We store vacuum in two small tanks inside the chassis of a glass lifter. Each is a steel tube, 100 mm outside with a 3 mm wall and 240 mm long, lying level with its axis 146.5 mm above the floor plate. Something has to close each end and hold the tank up.

The floor has an M8 tapped hole on the tank's centre line, 38 mm beyond each end of the tube. Each end takes two G1/4 fittings at axis height, 25 mm either side of the centre line; valves and switches up to 30 mm wide hang on them. The tank sees full vacuum, and the machine drives over rough ground. Four ends per machine, so 600 a year.

One folded plate can be both lid and foot, which saves a bracket and its weld at every end. It is laser-cut from S235, bent once, and welded round the tube.

Vacuum hardly loads it: 0.1 MPa on a 94 mm disc gives about 7 MPa in a 6.35 mm plate. The threads set the thickness, since 6.35 mm gives a G1/4 fitting nearly five turns without a welded boss.

The upright part is 112 mm wide and reaches 6 mm above the tube, so there is a ledge for the fillet at the sides and the top. The foot turns away from the tank and is 50 mm long. Its 9 mm hole, 38 mm out, is then open to a key from above. The inside bend radius is 8 mm, more than the plate's thickness, so the steel doesn't crack.

The part in build123d (millimetres):

```python
"""Tank end."""

from build123d import *

T6 = 6.35
T10 = 9.53
CLEAR = {3: 3.4, 4: 4.5, 5: 5.5, 6: 6.6, 8: 9, 10: 11, 12: 13.5}
G14 = 13.157
FLOOR_Z = 140
DECK = FLOOR_Z + T10
TANK_D = 100
TANK_Z = 296
TANK_Y = (350, 590)
TANK_PORT_X = 25
TANK_FOOT = 50
SIDES = (1, -1)


def aim(point, direction):
    return Location(Plane(Vector(point), z_dir=Vector(direction)))


TANK_BOLT_Y = (TANK_Y[0] - TANK_FOOT + 12, TANK_Y[1] + TANK_FOOT - 12)


def folded(line, thick, radius):
    """The section of a sheet whose outside follows line, clockwise."""
    points = [Vector(*p) for p in line]
    inward = [(b - a).normalized().rotate(Axis.Z, -90) for a, b in zip(points, points[1:])]
    inner = [p + (m + n) * thick / (1 + m.dot(n)) for p, m, n in zip(points, inward[:1] + inward, inward + inward[-1:])]
    with BuildSketch() as face:
        with BuildLine():
            FilletPolyline(*points, radius=radius + thick)
            FilletPolyline(*inner, radius=radius)
            Line(points[0], inner[0])
            Line(points[-1], inner[-1])
        make_face()
    return face.sketch


def rod(d, start, end, mode=Mode.ADD):
    start, end = Vector(start), Vector(end)
    with Locations(aim(start, end - start)):
        Cylinder(d / 2, (end - start).length, align=(Align.CENTER, Align.CENTER, Align.MIN), mode=mode)


def bore(d, start, end):
    rod(d, start, end, Mode.SUBTRACT)


up = TANK_Z - DECK
with BuildPart() as piece:
    extrude(Plane.YZ * folded([(TANK_FOOT, 0), (0, 0), (0, up + TANK_D / 2 + 6)], T6, 8), TANK_D / 2 + 6, both=True)
    bore(CLEAR[8], (0, TANK_BOLT_Y[1] - TANK_Y[1], -1), (0, TANK_BOLT_Y[1] - TANK_Y[1], T6 + 1))
    for s in SIDES:
        bore(G14, (s * TANK_PORT_X, -1, up), (s * TANK_PORT_X, T6 + 1, up))

result = piece.part
```
